Background: a 2.3 kg battery lies on rails in a robot's base. It must stay there when the robot is bumped or tipped over, and slide out to the rear for replacement. Heights are from the base plate's top, lengths from the battery's middle.

- Battery: 167 mm long, from 15 to 92 high. A foam pad on top of it is 3.5 mm thick when squeezed.
- The two rails under it lie 40 to 56 to each side, and begin 60 ahead.
- In front, the base plate has two M4 threads at 72.5 ahead, 36 to each side.
- Behind, a removable upright gate stands with its front face at 84.5. Two M4 screws pass through it from behind, 109.5 high and 22 to each side.
- With the gate off, nothing may block the battery's way rearward.
- Allow for five times the battery's weight, 113 N upward.
- One per robot, 1,000 a year.

A strap fixed at both ends would have to come off with every battery. This one stays, and only the gate behind it is removed. It is 2 mm DC01 sheet, 100 mm wide, cut, bent and zinc-plated.

The front leg drops 1 mm ahead of the battery to a foot that turns back under it, where there is 15 mm of height to spare. Two 8 mm holes in the top let a driver reach the foot's screws while the battery is out. At the rear the sheet turns up, not down, into a lip with two clinch nuts for the gate's screws, so the way out stays free. The foot is bent first.

If 113 N acts at mid-span over 169 mm, the stress is 113 × 169 / 4 / (100 × 2² / 6) = 72 MPa, which this steel bears. A window of 60 by 44 mm opens the leg.

The model, in FreeCAD:

```python
"""Battery strap. The base plate's top is at z = 91, and the battery's middle at y = 0; +y is rearward."""

import math

import FreeCAD as App
import Part
from FreeCAD import Vector

FAR = 400  # reaches past the whole strap
THICK = 3
THIN = 2
CLINCH = {3: (4.2, 6.3, 1.5), 4: (5.4, 7.9, 2), 5: (6.4, 8.7, 2)}  # self-clinching nuts by thread: hole, body, height
NUT_HOLE = {d: hole for d, (hole, _, _) in CLINCH.items()}
CLEAR = {3: 3.4, 4: 4.5, 5: 5.5, 10: 10.5}  # clearance holes by thread
CHASSIS_Z = 88
CHASSIS_TOP = CHASSIS_Z + THICK
BATTERY, BATTERY_Y = (181, 167, 77), -16
PAD_SQUEEZED = 3.5
RAIL = (16, 15)
BATTERY_Z = CHASSIS_TOP + RAIL[1]
STRAP_W, STRAP_FOOT, STRAP_LIP, GATE_W = 100, 22, 21, 64
STRAP_Z = BATTERY_Z + BATTERY[2] + PAD_SQUEEZED
STRAP_HALF = BATTERY[1] / 2 + 1
STRAP_SCREWS = [(x, BATTERY_Y - STRAP_HALF + 12) for x in (-36, 36)]
GATE_SCREWS = [(x, STRAP_Z + 14) for x in (-22, 22)]
XY = App.Rotation()
XZ = App.Rotation(Vector(1, 0, 0), 90)


def rods(d, plane, points, start, end):
    """Round bosses or holes square to a plane, between two distances from it."""
    normal = plane.multVec(Vector(0, 0, 1))
    return [Part.makeCylinder(d / 2, abs(end - start), plane.multVec(Vector(*p, min(start, end))), normal) for p in points]


def along_y(d, points, start, end):
    """Bosses or holes along y, at (x, z)."""
    return rods(d, XZ, points, -start, -end)


def block(x, y, z):
    """A box between two values on each axis."""
    return Part.makeBox(abs(x[1] - x[0]), abs(y[1] - y[0]), abs(z[1] - z[0]), Vector(min(x), min(y), min(z)))


def flange(corner, out, toward, width, height, t, radius=None):
    """A square bend and its flange. corner: the middle of the outside corner, as if it were sharp; out: the way the sheet ran to it."""
    corner, out, toward = Vector(*corner), Vector(*out), Vector(*toward)
    side, outside = out.cross(toward), t + (radius or t)

    def at(u, v):
        return corner + out * u + toward * v - side * (width / 2)

    def bend(r):
        return at(-outside + r * math.sqrt(0.5), outside - r * math.sqrt(0.5))

    profile = Part.Wire([
        Part.Arc(at(-outside, 0), bend(outside), at(0, outside)).toShape(),
        Part.LineSegment(at(0, outside), at(0, height)).toShape(),
        Part.LineSegment(at(0, height), at(-t, height)).toShape(),
        Part.LineSegment(at(-t, height), at(-t, outside)).toShape(),
        Part.Arc(at(-t, outside), bend(outside - t), at(-outside, t)).toShape(),
        Part.LineSegment(at(-outside, t), at(-outside, 0)).toShape(),
    ])
    return Part.Face(profile).extrude(side * width)


top, leg, screws = STRAP_Z + THIN, STRAP_HALF + THIN, [(x, y - BATTERY_Y) for x, y in STRAP_SCREWS]
part = block((-STRAP_W / 2, STRAP_W / 2), (2 * THIN - leg, STRAP_HALF - 2 * THIN), (STRAP_Z, top))
part = part.multiFuse([
    flange((0, STRAP_HALF, STRAP_Z), (0, 1, 0), (0, 0, 1), GATE_W, STRAP_LIP, THIN),
    flange((0, -leg, top), (0, -1, 0), (0, 0, -1), STRAP_W, top - CHASSIS_TOP - 2 * THIN, THIN),
    flange((0, -leg, CHASSIS_TOP), (0, 0, -1), (0, 1, 0), STRAP_W, STRAP_FOOT, THIN),
]).removeSplitter()

middle = (top + CHASSIS_TOP) / 2
window = block((20 - STRAP_W / 2, STRAP_W / 2 - 20), (-FAR, FAR), (middle - 22, middle + 22))
window = window.makeFillet(8, [e for e in window.Edges if e.Length > FAR])
part = part.cut(window)
for hole in rods(CLEAR[4], XY, screws, CHASSIS_TOP, CHASSIS_TOP + THIN) + rods(8, XY, screws, STRAP_Z, top):  # the driver passes the top
    part = part.cut(hole)
for hole in along_y(NUT_HOLE[4], GATE_SCREWS, 0, FAR):
    part = part.cut(hole)

result = part.removeSplitter()
Part.show(result)
```
